Where a servo's lead leaves its case, something has to seal the opening loosely, protect the wires and take the tug. Datum: the inner face of the case wall, x outward, on the middle of the opening.

1. The wall is 0.85 mm thick. Its window is 5.6 × 3 mm with 0.8 mm corners, and is split along the middle between two case parts that close on it.
2. The lead is three wires of 1.2 mm, side by side.
3. Inside, there is a pocket 7.4 mm wide reaching 2.4 mm below the middle.
4. A pull on the lead must not reach the solder joints, and the wires must not bend sharply at the wall.
5. It is threaded onto the lead before soldering.
6. Outdoor use; 60,000 a year.

The split window lets the part be wider than its opening on both sides of the wall, so it is shaped like a spool and trapped when the case closes. It is moulded in rubber, round a pin that forms the hole.

The neck is 5.8 × 3.2 mm, 0.2 mm over the window each way, so the closing case squeezes it. The hole is a slot of 3.4 × 1 mm for a lead of 3.6 × 1.2 mm. Stretched over the wires, and squeezed again by the window, it grips them. How much pull it holds has to be tested.

The inner flange, 7.2 × 4.6 mm and 0.8 mm thick, bears against the wall when the lead is pulled, and fits the pocket. The neck is 0.95 mm long, which gives the wall 0.1 mm of room.

Outside, a boot 3 mm long starts at the same 7.2 × 4.6 mm and tapers by 10° a side, so it grows softer toward its end and spreads the wires' bend.

The part in FreeCAD (millimetres):

```python
"""Grommet. Grips the lead and is trapped in the split window of the case wall; x runs outward from the wall's inner face."""

import math

import FreeCAD as App
import Part
from FreeCAD import Vector

FIT = 0.1
MIDDLE_WALL = 0.85
LEAD_D = 1.2
GROMMET_W, GROMMET_H, GROMMET_R = 5.6, 3, 0.8
GROMMET_FLANGE, GROMMET_BOOT, GROMMET_TAPER = 0.8, 3, 10
SQUEEZE = 0.2  # the neck is this much larger than its notch, and the bore this much smaller than the lead
GROMMET_BORE = (3 * LEAD_D - SQUEEZE, LEAD_D - SQUEEZE)


def rounded_rectangle(x, w, h, r):
    """Wire across the x axis, w along y and h along z, with corners of radius r."""
    y, z = w / 2, h / 2
    k = r * (1 - math.sqrt(0.5))
    edges = [
        Part.LineSegment(Vector(x, -y + r, -z), Vector(x, y - r, -z)),
        Part.Arc(Vector(x, y - r, -z), Vector(x, y - k, -z + k), Vector(x, y, -z + r)),
        Part.LineSegment(Vector(x, y, -z + r), Vector(x, y, z - r)),
        Part.Arc(Vector(x, y, z - r), Vector(x, y - k, z - k), Vector(x, y - r, z)),
        Part.LineSegment(Vector(x, y - r, z), Vector(x, -y + r, z)),
        Part.Arc(Vector(x, -y + r, z), Vector(x, -y + k, z - k), Vector(x, -y, z - r)),
        Part.LineSegment(Vector(x, -y, z - r), Vector(x, -y, -z + r)),
        Part.Arc(Vector(x, -y, -z + r), Vector(x, -y + k, -z + k), Vector(x, -y + r, -z)),
    ]
    return Part.Wire([e.toShape() for e in edges])


flange_w, flange_h = GROMMET_W + 2 * GROMMET_FLANGE, GROMMET_H + 2 * GROMMET_FLANGE
flange = Part.Face(rounded_rectangle(0, flange_w, flange_h, GROMMET_R)).extrude(Vector(-GROMMET_FLANGE, 0, 0))

neck = Part.Face(
    rounded_rectangle(0, GROMMET_W + SQUEEZE, GROMMET_H + SQUEEZE, GROMMET_R)
).extrude(Vector(MIDDLE_WALL + FIT, 0, 0))

boot_x = MIDDLE_WALL + FIT
boot_r = GROMMET_R + GROMMET_FLANGE
inset = GROMMET_BOOT * math.tan(math.radians(GROMMET_TAPER))
boot = Part.makeLoft(
    [
        rounded_rectangle(boot_x, flange_w, flange_h, boot_r),
        rounded_rectangle(boot_x + GROMMET_BOOT, flange_w - 2 * inset, flange_h - 2 * inset, boot_r - inset),
    ],
    True,
    True,
)

bore_x = -2 * GROMMET_BOOT
bore_y, bore_r = (GROMMET_BORE[0] - GROMMET_BORE[1]) / 2, GROMMET_BORE[1] / 2
slot = [
    Part.LineSegment(Vector(bore_x, -bore_y, -bore_r), Vector(bore_x, bore_y, -bore_r)),
    Part.Arc(Vector(bore_x, bore_y, -bore_r), Vector(bore_x, bore_y + bore_r, 0), Vector(bore_x, bore_y, bore_r)),
    Part.LineSegment(Vector(bore_x, bore_y, bore_r), Vector(bore_x, -bore_y, bore_r)),
    Part.Arc(Vector(bore_x, -bore_y, bore_r), Vector(bore_x, -bore_y - bore_r, 0), Vector(bore_x, -bore_y, -bore_r)),
]
bore = Part.Face(Part.Wire([e.toShape() for e in slot])).extrude(Vector(4 * GROMMET_BOOT, 0, 0))

grommet = flange.multiFuse([neck, boot]).removeSplitter().cut(bore)

result = grommet
Part.show(result)
```
